On four linear axes this part stands at the end of the rail. It steadies the lead screw's tip, stops the carriage and can hold a home sensor. Two more stand beside a saddle and hold only a sensor. Heights are from the bed.

- The screw runs at height 28 mm over the rail's centre. Its 6 mm journal turns in a bronze bush, 10 mm outside and 10 mm long.
- The sensor is M5 x 0.5 and 25 mm long, at the same height, 13 mm to one side. It looks at the saddle, which comes within 7.5 mm of the part in both uses.
- The bed has two 4.5 mm holes, 16 mm apart across the axis, recessed from below to leave 4 mm of metal.
- A drawer's arm passes over at height 40 mm.
- The motor can drive the carriage against the part with 140 N, at heights of 4 to 15.4 mm.
- 1,200 a year.

Six places in each machine need a bush, a sensor or both at the same height, so one block with both holes serves them all. It is milled from 6061 plate, tumbled and anodised.

The block is 10 mm thick, the full length of the bush, which is pressed into a reamed 10 mm bore. It is 38 mm high, so the drawer's arm clears it by 2 mm. The 42 mm width leaves 5.5 mm of metal outside the sensor's hole and gives its nut a full seat.

Two M4 threads enter from below, in the middle of the thickness. When the carriage runs in with 140 N about 9.7 mm up, the block tries to tip over its outer edge, 5 mm from the screws. They hold 140 x 9.7/5 = 272 N between them, well within what M4 carries. The threads are 9.5 mm deep; an M4 x 12 screw uses 8 mm of that.

The model, in FreeCAD:

```python
"""End mount."""

import FreeCAD as App
import Part
from FreeCAD import Vector

SCREW_H = 28
SADDLE_TOP = 40
MOUNT_T = 10
MOUNT_W = 42
MOUNT_PITCH = 16
SENSOR_OFFSET = 13
THREAD_L = 9.5
THREAD_PITCH = {2: 0.4, 3: 0.5, 4: 0.7, 5: 0.8, 6: 1, 9.73: 0.907}  # metric coarse and G1/8
RIGHT = Vector(1, 0, 0)
FLIP = App.Rotation(RIGHT, 180)

SPINDLE = Vector(0, 0, SCREW_H)  # the lead screw's line, on a mount's outer face
HOME_SENSOR = SPINDLE + Vector(0, SENSOR_OFFSET, 0)


def rod(d, start, end):
    return Part.makeCylinder(d / 2, end - start, Vector(0, 0, start))


def tapped(d, depth):
    """A blind thread with its core hole, down from z = 0."""
    core = rod(round(d - THREAD_PITCH[d], 1), -depth - 2 * THREAD_PITCH[d], 0)
    return rod(d, -depth, 0).fuse(core).removeSplitter()


def mount(height, bore):
    body = Part.makeBox(MOUNT_T, MOUNT_W, height, Vector(0, -MOUNT_W / 2, 0))
    body = body.cut(Part.makeCylinder(bore / 2, MOUNT_T, SPINDLE, RIGHT))
    for y in (-MOUNT_PITCH / 2, MOUNT_PITCH / 2):
        place = App.Placement(Vector(MOUNT_T / 2, y, 0), FLIP)
        body = body.cut(tapped(4, THREAD_L).transformed(place.toMatrix()))
    return body


part = mount(SADDLE_TOP - 2, 10)
part = part.cut(Part.makeCylinder(2.5, MOUNT_T, HOME_SENSOR, RIGHT))

result = part
Part.show(result)
```
